This panel carries the charging contacts and main switch of an indoor robot, 2,000 a year. Heights are from the floor, widths from the centre line. It fixes to the outer face of a steel plate with M4 nuts at ±58, heights 130 and 175; the plate has an opening ±40 wide from 108 to 184. In front, at least 6.5 mm away, the robot's shell has a window ±48 wide from 111 to 183, which the panel must close from behind. Two bare brass strips, 80 × 10 mm, lie on its front at 142 and 172, each with M3 threads at the centre and ±25. Hexagonal brass terminals, 5 mm across flats, screw into the centre threads from behind and carry 6 A at 25.6 V. The rocker switch needs a 19.2 × 12.9 mm cut-out at height 122.

Bare brass at battery voltage must be held clear of the steel plate, so the panel is an insulator: flame-retardant ABS, cut from 3 mm sheet. Everything on it is a hole in a flat face, so no mould is needed.

At 136 × 84 mm it reaches at least 5 mm past the shell's window on every side, and it bears on steel all round the plate's opening, which backs it when the dock presses on the strips. With M4 button heads 2.2 mm high it takes 5.2 of the 6.5 mm in front.

The strips are held by M3 screws through 3.4 mm holes. The terminals pass through 7 mm holes without touching and seat directly on the brass. The current joint therefore has no plastic in it that could creep and loosen. The corners have a 4 mm radius.

The model, in build123d:

```python
"""Charging panel."""

from build123d import *

SIDES = (1, -1)
WALL = 3
CLEAR = {3: 3.4, 4: 4.5, 5: 5.5, 6: 6.6, 8: 9}  # ISO 273 clearance holes
STRIP_Z, STRIP_SCREW_Y, SWITCH_Z = (172, 142), 25, 122  # charging strips and main switch
CHARGE_SCREWS = [(s * 58, z) for s in SIDES for z in (130, 175)]


def rounded(plane, points, radius=0):
    """A polygon with one radius for all corners, or a radius for each."""
    radii = radius if isinstance(radius, (list, tuple)) else [radius] * len(points)
    turn = sum(a[0] * b[1] - b[0] * a[1] for a, b in zip(points, [*points[1:], points[0]]))
    with BuildSketch(plane) as sketch:
        Polygon(*(points if turn > 0 else points[::-1]), align=None)
        for point, r in zip(points, radii):
            if r:
                fillet(sketch.vertices().sort_by_distance((*point, 0))[0], r)
    return sketch.sketch


def corners(u0, u1, v0, v1):
    return [(u0, v0), (u1, v0), (u1, v1), (u0, v1)]


def prism(plane, points, depth, radius=0, mode=Mode.ADD):
    return extrude(rounded(plane, points, radius), amount=depth, dir=plane.z_dir, mode=mode)


def pins(plane, points, d, height, mode=Mode.ADD):
    with BuildSketch(plane) as sketch:
        with Locations(*points):
            Circle(d / 2)
    return extrude(sketch.sketch, amount=height, dir=plane.z_dir, mode=mode)


def bores(plane, points, d, depth):
    pins(plane, points, d, depth, Mode.SUBTRACT)


with BuildPart() as panel:
    prism(Plane.YZ, corners(-68, 68, SWITCH_Z - 18, STRIP_Z[0] + 16), WALL, 4)
    bores(Plane.YZ, CHARGE_SCREWS, CLEAR[4], WALL)
    bores(Plane.YZ, [(s * STRIP_SCREW_Y, z) for s in SIDES for z in STRIP_Z], CLEAR[3], WALL)
    bores(Plane.YZ, [(0, z) for z in STRIP_Z], 7, WALL)  # the brass terminal posts pass freely, and seat on the strips
    prism(Plane.YZ, corners(-9.6, 9.6, SWITCH_Z - 6.45, SWITCH_Z + 6.45), WALL, mode=Mode.SUBTRACT)  # 19.2 x 12.9 rocker cut-out

result = panel.part
```
